We need the wall that stands between two drive bays of a rack server, three to a unit, 12,000 a year. Use y from the case front and z from its underside, in mm.

Bay centres are 106.2 apart. The trays are 103.7 wide and want 0.3 of play on each side. The floor sheet lies at z 0 to 1.2 and the roof sheet at z 29.9 to 31.1. Both have 3.8 holes at y 16, 82 and 148, countersunk to 5.6 on their outer faces, which must stay flush. Sheet legs stand across the bays from y 163.7.

A tray's lever works on this wall from its right. A toe pushes on the front edge, at y 0, with 45 N. A hook 10 high, centred at z 15.5, reaches 1.4 into the wall with its front face at y 2.05, needs room back to y 10, and pulls forward with 45 N. Indoors, dry.

Bay pitch less tray and play leaves 106.2 − 103.7 − 0.6 = 1.9 mm, so the wall is a flat blank of 1.9 mm galvanised steel. It needs no flanges, which would take height from the bays.

Three tenons on each long edge pass through the holes in floor and roof. They are blanked 2.85 mm wide, so their 3.4 mm diagonal clears the 3.8 hole. Riveting then fills the countersinks flush.

The hook gets a slot 8 mm long and 12 high, starting 2 mm behind the front edge. The land in front of it is the weak place. As a beam 12 mm long with free ends, loaded over the hook's 10 mm, it sees 79 N·mm on a section of 1.27 mm3. That is 62 MPa, which mild steel carries. The slot's corners are rounded to 1 mm. The wall ends at y 159, short of the legs.

The model, in CadQuery:

```python
"""Divider. Its tenons pass through floor and roof, and are riveted flush."""

import cadquery as cq

T = 1.21
T_DIVIDER = 1.9
ROOF_Z = 29.9
CAGE_Y = 159
TENONS_Y, TENON_W, TENON_HOLE, TENON_HEAD = (16, 82, 148), 2.85, 3.8, 5.6
LATCH_SLOT_Y, LATCH_SLOT_H = (2, 10), 12
TRAY_Z = 15.5


def rivet_head(head, shank):
    """A 90 degree head and its shank, that lie under z = 0."""
    return (
        cq.Workplane("XZ")
        .polyline([
            (0, 0),
            (head / 2, 0),
            (shank / 2, -(head - shank) / 2),
            (shank / 2, -T),
            (0, -T),
        ])
        .close()
        .revolve(360, (0, 0), (0, 1))
    )


riveted = True

head = rivet_head(TENON_HEAD, TENON_HOLE)

latch_slot = (
    cq.Workplane("XY", origin=(0, sum(LATCH_SLOT_Y) / 2, TRAY_Z))
    .box(2 * T_DIVIDER, LATCH_SLOT_Y[1] - LATCH_SLOT_Y[0], LATCH_SLOT_H)
    .edges("|X")
    .fillet(1)
)
divider = (
    cq.Workplane("XY", origin=(0, CAGE_Y / 2, (T + ROOF_Z) / 2))
    .box(T_DIVIDER, CAGE_Y, ROOF_Z - T)
    .edges("|X")
    .fillet(1)
    .cut(latch_slot)
)

if riveted:
    floor_head = head.rotate((0, 0, 0), (1, 0, 0), 180)
    for y in TENONS_Y:
        divider = divider.union(floor_head.translate((0, y, 0)))
        divider = divider.union(head.translate((0, y, ROOF_Z + T)))
else:
    tenon_h = ROOF_Z - T + 2 * head.val().Volume() / TENON_W / T_DIVIDER
    for y in TENONS_Y:
        tenon = cq.Workplane("XY", origin=(0, y, (T + ROOF_Z) / 2)).box(T_DIVIDER, TENON_W, tenon_h)
        divider = divider.union(tenon)

result = divider
```
